Behind a microscope a 100 W halogen bulb burns in a hot metal hood. This guard goes round the hood so that nobody can touch it, and keeps it cooled by air alone.

Datum in mm: the lamp's axis where it meets the rear panel; x sideways, y up, z outwards.
- The hood fills x ±40, y −32 to 45, out to z 70. Leave about 20 of air beside and behind it. Its two screw ears reach x ±53, within y ±6 and up to z 8.
- Two posts end at z 90, at x ±51, y 40, tapped M4.
- The bench is at y −42.
- The lamp cable, 6 in diameter, enters at one side through a gland with a 12 mm thread. It must stay in cool air.
- The outside must be safe to touch in a room at 40 °C, and no finger may reach the hood.
- The bulb is changed from behind, with the guard off.
- Production: 400 a year.

The guard has to work as a chimney: cool air in low down, warm air out at the top. I fold it from one laser-cut sheet of 5052, 1.5 mm thick, as a box open towards the panel. It is painted outside. Inside it stays bright, because bare aluminium reflects the hood's heat instead of soaking it up.

The walls stand at x ±62 and z 90, which leaves 20 mm of air beside and behind the hood. Only its two ears come nearer, to 7.5 mm from the sides. Under the hood there is just 4.5 mm down to the guard's closed floor, because the bench is so near. The box rises to y 120, well above the hood, so the warm column draws. Low slots in the sides and back give about 6,100 mm² of inlet. Thirteen slots in the top give 13 × 365 = 4,700 mm² of outlet. All are 5 mm wide, too narrow for a finger. The wall temperature is still to be tested, above all on the floor and beside the ears.

The cable's 12.2 mm hole lies at y −18, level with the inlet slots. The corners stay open by less than 4 mm, which saves welding. For a bulb change the cable is first unplugged and its gland slackened, so that the cable can slide in as the guard is drawn off; otherwise the guard would pull at the hood's leads. Two screws into the posts then release the guard, and two more free the hood.

The part in CadQuery (millimetres):

```python
"""Lamp guard. The outer wall, bright inside: a chimney 20 clear of the hood's sides and back, with the cable in its cold inlet air.
end_slots are the outlets in the guard's top, top_slots the inlets in its back."""

import cadquery as cq

GUARD_HALF, GUARD_DEPTH, GUARD_POSTS, GLAND = 62, 90, [(-51, 40), (51, 40)], (-18, 75)

t, w, d, low, high = 1.5, GUARD_HALF, GUARD_DEPTH, -38, 120


def channel(plane, a, b):
    """Draws a channel from a to b, open towards the panel, with rounded bends."""
    return (
        plane.moveTo(a, 0)
        .lineTo(a, d - t)
        .tangentArcPoint((a + 2 * t, d + t), relative=False)
        .lineTo(b - 2 * t, d + t)
        .tangentArcPoint((b, d - t), relative=False)
        .lineTo(b, 0)
        .lineTo(b - t, 0)
        .lineTo(b - t, d - t)
        .tangentArcPoint((b - 2 * t, d), relative=False)
        .lineTo(a + 2 * t, d)
        .tangentArcPoint((a + t, d - t), relative=False)
        .lineTo(a + t, 0)
        .close()
    )


sides = channel(cq.Workplane("XZ", origin=(0, high - 4, 0)), -w, w).extrude(high - low - 8)
ends = channel(cq.Workplane("YZ", origin=(4 - w, 0, 0)), low, high).extrude(2 * (w - 4))

end_slots = (
    cq.Workplane("XZ", origin=(0, high, (9 + 78) / 2))
    .rarray(8, 1, 13, 1)
    .slot2D(78 - 9 + 5, 5, 90)
    .extrude(t)
)
side_slots = (
    cq.Workplane("YZ", origin=(-w, (-27 + 15) / 2, 33))
    .rarray(1, 8, 1, 7)
    .slot2D(15 + 27 + 5, 5)
    .extrude(2 * w)
)
top_slots = (
    cq.Workplane("XY", origin=(0, (-25 + 15) / 2, d))
    .rarray(8, 1, 13, 1)
    .slot2D(15 + 25 + 5, 5, 90)
    .extrude(t)
)
post_holes = cq.Workplane("XY", origin=(0, 0, d)).pushPoints(GUARD_POSTS).circle(4.5 / 2).extrude(t)
gland_hole = cq.Workplane("YZ", origin=(-w, 0, 0)).pushPoints([GLAND]).circle(12.2 / 2).extrude(w)

result = (
    sides.union(ends)
    .cut(end_slots)
    .cut(side_slots)
    .cut(top_slots)
    .cut(post_holes)
    .cut(gland_hole)
)
```
